Nitrogen enters and leaves a sealed wafer pod through four ports in its floor. Each port needs a piece that meets the load port's nozzle, holds the valve seat and lets no gas slip past either.

Heights from the port pins' feet:
- Nozzle: pushes up against a flat face at 2 mm, with gas at 3 kPa.
- Bottom plate: top at 10.5, with a 19 mm hole under the port. It goes on last.
- Socket in the shell: 26 mm across at its mouth, at 10.5, and 25.6 mm at its roof, at 21. A 21.6 mm gas way leads on.
- Filter: 25 mm across, 0.3 thick, against the roof.
- Valve seat: a ring from 12.7 to 20.7, 20.8 mm across near its foot and 21 at its top.

Two inlets share 5 l/min. Deionised water, 70 °C drying, no metal; 80,000 a year.

Four joints have to be tight here: nozzle, socket, filter and valve seat. One piece of soft rubber can make all of them, so I compression mould it in FKM, which lets little gas through and stands the 70 °C drying.

The nozzle meets a flat ring, 9 to 17.6 mm across, nearly as wide as the plate's hole allows. In the socket a band 27 mm across is squeezed about 0.5 mm all round. It is only 3.5 mm high; above it the wall stands clear, so the squeezed rubber has somewhere to go. At the top a thin bead stands 0.6 mm past the filter's underside and presses its edge against the roof.

The valve seat is gripped in a 20.6 mm bore. Below it a cone leads wash water to the 6 mm gas hole.

A shoulder rests on the plate, which keeps the set in without glue. The mould parts at that shoulder, so no flash crosses the sealing band.

The model, in OpenSCAD:

```openscad
// Purge grommet. Takes the port's purge nozzle, grips the valve seat, and seals in the socket by its band and on the filter by its bead.
// z = 0 is the bottom plate's underside, 1 mm above the port pins' feet, so heights here are 1 less than the brief's.

$fn = 96;

PLATE_TOP = 9.5;
FILTER_T = 0.3;
PORT_D = 26;
PORT_TOP = 20;
CUP_R = 10.5;
CUP_BORE = 9.2;
CUP_H = 8;
CUP_TOP = PORT_TOP - FILTER_T;
BAND_Z = 13;
BORE_R = 3;

band = PORT_D / 2 + 0.5;
tip = CUP_TOP + 0.6;
grip = CUP_R - 0.2;
floor = CUP_TOP - CUP_H;

module grommet() {
    rotate_extrude()
        polygon([
            [4.5, 1], [8.8, 1], [9, PLATE_TOP], [band, PLATE_TOP],
            [band - 0.1, BAND_Z], [12.2, BAND_Z + 2], [12, tip], [11.1, tip],
            [CUP_R + 0.3, CUP_TOP - 1.5], [grip, CUP_TOP - 2.5], [grip, floor],
            [CUP_BORE, floor], [BORE_R, floor - 2], [BORE_R, 3]
        ]);
}

grommet();
```
